Background: wires run through the hollow shoulder joint of a robot arm and twist as it turns. They need an anchor on the link, next to a small circuit board. The datum is the joint's axis on the link's flat web.

- The bundle, 10 to 12 mm thick, must be tied within 2 mm of the axis, about 22 mm above the web.
- It can pull with 100 N along the axis.
- Eight M8 screws on 15 mm washers stand on a 64 mm circle; the two nearest the board are 22.5° either side of the line to it. They must stay free for a wrench.
- The board is held by two M3 screws at (±21, −42.5) mm, which reach on into threads in the web. Its underside needs 5 mm of air.
- Cable ties mustn't slip off.
- Needed: 2,000 a year.

The anchor is wanted at the axis, but the only free screws are 42 mm away under the board. So the bracket is a foot beneath the board, a strap that runs inward between two washers, and a tongue bent up beside the axis.

The washers leave 9.5 mm, and the strap is 9 mm wide. A pull of 100 N lifts it with a lever of about 42 mm: 100 × 42 / (9 × 3² / 6) = 311 MPa. S355 in 3 mm just carries that; 2 mm sheet would yield.

Laser cutting and one bend of 6 mm inner radius make it, and zinc plating follows. The tongue stands 30 mm high, its face 5.5 mm off the axis, which puts the bundle, on a 1.5 mm rubber pad, within 2 mm of that axis. Its head is 3 mm wider than the neck, so the tie stays on. The foot follows the board's outline and is cut away round the M8 heads.

The model, in FreeCAD:

```python
"""Large harness bracket."""

import FreeCAD as App
import Part
from FreeCAD import Vector

CLEAR = {2.5: 2.9, 3: 3.4, 4: 4.5, 5: 5.5, 6: 6.6, 8: 9, 12: 14}
HUB_BOLTS = 32
HUB_SCREW = 8
BOARD_SHIFT = 28
TONGUE = 30
TONGUE_WIDTH = 9
BOARD_RADIUS, BOARD_EDGE, BOARD_HALF, BOARD_HOLE = 30.5, -9.5, 25.5, (21, -14.5)
SHEET, BEND, TONGUE_EAR, TONGUE_HEAD, TONGUE_OFFSET = 3, 6, 1.5, 4, 5.5  # for a pull of 100 N on the harness
ROOT = -TONGUE_OFFSET - BEND - SHEET  # where the bend starts


def tongue_blade(length, width):
    """A head keeps the cable tie on."""
    y, z = -TONGUE_OFFSET - SHEET, BEND + SHEET
    blade = Part.makeBox(width, SHEET, length - 1, Vector(-width / 2, y, z))
    head_width = width + 2 * TONGUE_EAR
    head = Part.makeBox(head_width, SHEET, TONGUE_HEAD, Vector(-head_width / 2, y, z + length - TONGUE_HEAD))
    head = head.makeFillet(1, [e for e in head.Edges if e.BoundBox.YLength > SHEET / 2])
    return blade.fuse(head)


def tongue(length, width):
    """Bends a tongue up from a sheet."""
    section = Part.Face(Part.makePolygon([
        Vector(-width / 2, ROOT, 0),
        Vector(width / 2, ROOT, 0),
        Vector(width / 2, ROOT, SHEET),
        Vector(-width / 2, ROOT, SHEET),
        Vector(-width / 2, ROOT, 0),
    ]))
    bend = section.revolve(Vector(0, ROOT, BEND + SHEET), Vector(1, 0, 0), 90)
    return bend.fuse(tongue_blade(length, width))


def board(hole):
    """The outline that the sensor board shares with the bracket under it."""
    outline = Part.makeCylinder(BOARD_RADIUS, SHEET).common(
        Part.makeBox(2 * BOARD_HALF, BOARD_RADIUS, SHEET, Vector(-BOARD_HALF, BOARD_EDGE - BOARD_RADIUS, 0)))
    outline = outline.makeFillet(1, [e for e in outline.Edges if e.BoundBox.ZLength > SHEET / 2])
    for side in (1, -1):
        outline = outline.cut(Part.makeCylinder(hole / 2, SHEET + 2, Vector(side * BOARD_HOLE[0], BOARD_HOLE[1], -1)))
    return outline


def bracket_foot():
    heads = HUB_BOLTS + HUB_SCREW + 0.5  # clear of the hub screws and their washers
    foot = board(CLEAR[3]).translated(Vector(0, -BOARD_SHIFT, 0))
    foot = foot.cut(Part.makeCylinder(heads, SHEET + 2, Vector(0, 0, -1)))
    length = heads - TONGUE_OFFSET - BEND
    return foot.fuse(Part.makeBox(TONGUE_WIDTH, length, SHEET, Vector(-TONGUE_WIDTH / 2, ROOT - length, 0)))


bracket = bracket_foot().fuse(tongue(TONGUE - BEND - SHEET, TONGUE_WIDTH)).removeSplitter()

result = bracket
Part.show(result)
```
